- Body of an oil-filled propeller drive that swings ±15° on two vertical pins. The oil is kept 0.4 bar over the sea.
- Datum: the pins' axis; stations count aft.
- Pins: 14 mm shoulders with M8 ends, each loaded with up to 500 N. Around them is a ring of 67 mm inside radius, with flats 63 mm above and below the axis.
- Stator, to be bonded in: 70 mm diameter, −4 to 32. It gives off heat.
- Rotor bearing: 26 mm outside, 8 wide, front face at 38.
- Gearbox: 52 mm diameter, from 54 to 103, held from behind.
- End caps seat at −24 and 133: 96 mm outside, with 72 mm plugs, 12 mm long, that carry O-rings. Each has five M4 screws, evenly spaced on an 84 mm circle: in front one lies due port, aft one lies straight below the axis.
- A fairing of 96.3 mm bore slides on from aft, up to 26.
- Four a year, in seawater.

With only 0.4 bar across it, pressure doesn't size the wall. The cap screws do: M4 threads on an 84 mm circle sit in the middle of a 12 mm wall, between the 72 mm bore and the 96 mm outside. Anodised 6061-T6 resists the sea and leads the stator's heat into it.

All round features are turned from both ends. From the front come the 70.06 mm stator bore with its stop at 32 and the bearing seat. A web from 38 to 50 carries that bearing and parts motor from gearbox; two 7 mm holes let oil through it.

At the datum a 20 mm wide collar of 63 mm radius gives the pins depth. Its flats lie at 61 mm, 2 mm from the ring's. Each has a 14 mm seat, 3 mm deep, so the pin's shoulder takes the side load and not the thread. The M8 holes end over 6 mm short of the stator bore, so oil can't leak there.

The part in OpenSCAD (millimetres):

```openscad
// Motor housing. The origin lies on the pins' axis; z points aft, y up and x to starboard.

$fn = 96;
BODY_FN = 360;
EPS = 0.01;

PITCH = [[4, 0.7], [8, 1.25]];
COLLAR_R = 63;
COLLAR_W = 20;
COLLAR_FLAT = 61;
PIN_D = 14;
PIN_PILOT = 3;
POD_R = 48;
POD_BORE_R = 36;
POD_BOLT_R = 42;
POD_FRONT = -24;
POD_BACK = 133;
STATOR_R = 35;
STATOR_AT = [-4, 32];
WEB_AT = [38, 50];
GEARBOX_R = 26;
VANE_AZ = [for (k = [0:4]) 90 + 72 * k];
HUB_AZ = [for (a = VANE_AZ) a + 36];
POD_CAP_AZ = [for (k = [0:4]) 36 + 72 * k];
BEVEL = 0.5;
BORE_BEVEL = 1;

// Places whose z points along the axis: aft, or forward if way is -1.
module circle_of(r, azimuths, z, way = 1) {
    for (a = azimuths)
        rotate([0, 0, a])
            translate([r, 0, z])
                rotate([way < 0 ? 180 : 0, 0, 0])
                    children();
}

// Places whose z points outwards.
module radial(r, azimuths, z) {
    for (a = azimuths)
        rotate([0, 0, a])
            translate([r, 0, z])
                rotate([0, 90, 0])
                    children();
}

// A flat-bottomed hole that goes in along -z.
module drill(d, depth) {
    translate([0, 0, -depth])
        cylinder(d = d, h = depth + EPS);
}

// A blind threaded hole along -z, with its tapping drill's pointed end.
module tap(d, depth) {
    pitch = lookup(d, PITCH);
    core_d = round(10 * (d - pitch + 0.01)) / 10;
    core_depth = depth + 2.5 * pitch;
    rotate_extrude()
        polygon([
            [0, -core_depth - 0.3 * core_d],
            [core_d / 2, -core_depth],
            [core_d / 2, -depth],
            [d / 2, -depth],
            [d / 2, EPS],
            [0, EPS]
        ]);
}

module body() {
    rotate_extrude($fn = BODY_FN)
        polygon([
            [POD_BORE_R, POD_FRONT + BORE_BEVEL],
            [POD_BORE_R + BORE_BEVEL, POD_FRONT],
            [POD_R - BEVEL, POD_FRONT],
            [POD_R, POD_FRONT + BEVEL],
            [POD_R, -COLLAR_W / 2],
            [COLLAR_R - BEVEL, -COLLAR_W / 2],
            [COLLAR_R, -COLLAR_W / 2 + BEVEL],
            [COLLAR_R, COLLAR_W / 2 - BEVEL],
            [COLLAR_R - BEVEL, COLLAR_W / 2],
            [POD_R, COLLAR_W / 2],
            [POD_R, POD_BACK - BEVEL],
            [POD_R - BEVEL, POD_BACK],
            [POD_BORE_R + BORE_BEVEL, POD_BACK],
            [POD_BORE_R, POD_BACK - BORE_BEVEL],
            [POD_BORE_R, WEB_AT[1]],
            // seat of a 6000 bearing
            [11, WEB_AT[1]],
            [11, WEB_AT[0] + 8],
            [13, WEB_AT[0] + 8],
            [13, WEB_AT[0] + BEVEL],
            [13 + BEVEL, WEB_AT[0]],
            [STATOR_R - 3, WEB_AT[0]],
            [STATOR_R - 3, STATOR_AT[1]],
            [STATOR_R + 0.03, STATOR_AT[1]],
            [STATOR_R + 0.03, STATOR_AT[0] - 2],
            [POD_BORE_R, STATOR_AT[0] - 4]
        ]);
}

difference() {
    intersection() {
        body();
        cube([4 * COLLAR_R, 2 * COLLAR_FLAT, 2 * POD_BACK + 2], center = true);
    }
    radial(COLLAR_FLAT, [90, 270], 0) drill(PIN_D, PIN_PILOT);
    radial(COLLAR_FLAT - PIN_PILOT, [90, 270], 0) tap(8, 11);
    circle_of(POD_BOLT_R, POD_CAP_AZ, POD_FRONT, -1) tap(4, 11);
    circle_of(POD_BOLT_R, HUB_AZ, POD_BACK) tap(4, 11);
    // oil ways through the web
    circle_of(GEARBOX_R + 2, [90, 270], WEB_AT[0], -1) drill(7, WEB_AT[1] - WEB_AT[0] + EPS);
}
```
